A linear servo has to turn a small upright shaft, and this arm joins the two. The shaft's axis is the origin, with y toward the servo.

The shaft is 1.97 mm in diameter with a flat 0.685 mm from its axis, on the side away from the servo. The arm rests on the shoulder where the flat begins, and is soft-soldered to the shaft there. The servo's pin is 0.8 mm in diameter. At mid-stroke it stands at x = 0.8, y = 10, and it travels ±1.9 mm along x. It reaches well below the shoulder, and its flange passes 1.0 mm above it.

A fixed bush, 3.2 mm in diameter, stands at x = 0, y = 6, between shaft and pin. The arm must clear it throughout the stroke. The pin can push with 3.2 N at stall. We make ten a year.

A straight arm would run into the bush, so this one goes round it: out at 45° to x = 4.1, along y, and back in to the pin. At the end of the stroke, when the arm has turned 10.8° toward the bush, 0.27 mm still remains between them.

The pin moves in a straight line while the arm turns, so its end is an open fork. The slot is 0.9 mm wide and 1.8 mm deep, which keeps the pin between the parallel sides over the whole stroke. Its mouth is flared by 0.3 mm.

The hub's window copies the shaft's flat with about 0.05 mm a side. Even on a centred shaft that play lets the arm turn about 4° either way, or 0.7 mm at the pin, so the flat sets the angle only roughly and the solder has to hold it. Solder the arm with the pin at mid-stroke and the shaft at the middle of its turn.

Sheet of 0.8 mm passes 0.2 mm under the pin's flange. The arm is 2.2 mm wide; 3.2 N at about 8.7 mm gives 43 MPa near the hub, which C260 brass bears. The outline and window are cut by laser in one go, with no bends.

The model, in build123d:

```python
"""Lift arm."""

from build123d import *

LINK_WIRE = 0.8  # linkage wire and pivot pins
CUT_PLAY = 0.1  # in laser-cut windows, notches and forks
LEAD_IN = 0.3
HIP_PITCH = 12
POST_D = 1.97
SEESAW_HUB_D = 3.8
SEESAW_ARM = HIP_PITCH / 2
LIFT_CRANK_X, LIFT_CRANK_Y, LIFT_CRANK_BACK, LIFT_ARM_W, LIFT_ARM_T = 4.1, 7.4, 1.6, 2.2, 0.8  # the lift arm is cranked round the front bush
FORK_W, FORK_L, FORK_OVER, FORK_DEPTH, SHAFT_FLAT = 2.7, 3, 1.1, 1.8, 0.3
LIFT_SERVO_X, LIFT_PIN_Y = 0.8, 16  # the pin at mid-stroke; its y is counted from a point SEESAW_ARM behind the shaft's axis


def drill(at, along, d, depth):
    """A flat-bottomed hole in the part that is being built."""
    add(Solid.make_cylinder(d / 2, depth, Plane(at, z_dir=along)), mode=Mode.SUBTRACT)


def lift_arm_outline():
    """The hub fits the lift shaft's flat; the fork takes the servo's pin."""
    tip, gap = LIFT_PIN_Y - SEESAW_ARM + FORK_OVER, (LINK_WIRE + CUT_PLAY) / 2
    crank = [(0, 0), (LIFT_CRANK_X, LIFT_CRANK_X), (LIFT_CRANK_X, LIFT_CRANK_Y), (LIFT_CRANK_X - LIFT_CRANK_BACK, LIFT_CRANK_Y + LIFT_CRANK_BACK)]
    fork = [(gap, -FORK_DEPTH), (gap, -LEAD_IN), (gap + LEAD_IN, 0)]
    with BuildSketch() as outline:
        Circle(SEESAW_HUB_D / 2)
        for start, end in zip(crank, crank[1:]):
            SlotCenterPoint((Vector(start) + Vector(end)) / 2, end, LIFT_ARM_W)
        with Locations((LIFT_SERVO_X, tip)):
            Rectangle(FORK_W, FORK_L, align=(Align.CENTER, Align.MAX))
            Polygon(*fork, *((-x, y) for x, y in fork[::-1]), align=None, mode=Mode.SUBTRACT)
        with BuildSketch(mode=Mode.PRIVATE) as window:
            Circle((POST_D + CUT_PLAY) / 2)
            with Locations((0, SHAFT_FLAT - (POST_D + CUT_PLAY) / 2)):
                Rectangle(2 * POST_D, POST_D, align=(Align.CENTER, Align.MAX), mode=Mode.SUBTRACT)
        add(window.sketch, mode=Mode.SUBTRACT)
    return outline.sketch


outline = lift_arm_outline()
thickness = LIFT_ARM_T
holes = ()

with BuildPart() as flat:
    extrude(outline, thickness)
    for x, y, d in holes:
        drill((x, y, 0), (0, 0, 1), d, thickness)

result = flat.part
```
